The upper body of a waiter robot hangs on one upright steel tube, 40 x 40 mm with a 2 mm wall. This part joins the tube's lower end to the deck below. It must come off with hand tools.

Interfaces, from the tube's axis:
- The deck is flat steel, 9.5 mm thick, with four M8 threads at ±54 mm across and ±33 mm fore and aft.
- The tube stands square on the part and is joined to it for good. Its other end gets a welded plate too, with a 16 mm hole in the middle, and the assembly is washed and coated afterwards, so liquid and air must be able to get out.

Loads at the deck: 80 N m fore and aft, from a full tray and a push on the body, or 42 N m sideways. The tube must stand upright without shims. We build 300 a year.

A flat plate welded across the tube's end is the simplest flange, so I laser-cut one from 9.5 mm mild steel. It is 140 x 94 mm with 8 mm corners, which leaves 14 to 16 mm from each bolt's centre to the edge.

Four 9 mm holes match the deck's M8 threads. Under 80 N m the plate tips about its edge, 80 mm from the far pair of bolts: 80,000/80 = 1,000 N, or 500 N a bolt. From the tube's wall to that edge the plate bends over 27 mm, giving about 13 MPa. Strength would allow a thinner plate; the extra thickness resists the pull of the weld, so the foot stays flat and the tube upright.

A 16 mm hole in the middle opens into the tube and lets wash water and hot air out.

CAD program (CadQuery, mm):

```python
"""Mast foot."""

import cadquery as cq

CLEAR = {3: 3.4, 4: 4.5, 5: 5.5, 6: 6.6, 8: 9}  # clearance holes, ISO 273
T_PLATE = 9.53
NOTCH_R = 8
FOOT, FOOT_HOLES = (140, 94), (108, 66)
VENT = 8  # lets air and wash out of welded tubes

size = FOOT
thickness = T_PLATE
hole = CLEAR[8]
pattern = FOOT_HOLES

plate = (
    cq.Workplane("XY")
    .rect(*size)
    .extrude(thickness)
    .edges("|Z")
    .fillet(NOTCH_R)
    .faces(">Z")
    .workplane(origin=(0, 0, thickness))
    .hole(2 * VENT)
    .faces(">Z")
    .workplane(origin=(0, 0, thickness))
    .rect(*pattern, forConstruction=True)
    .vertices()
    .hole(hole)
)

result = plate
```
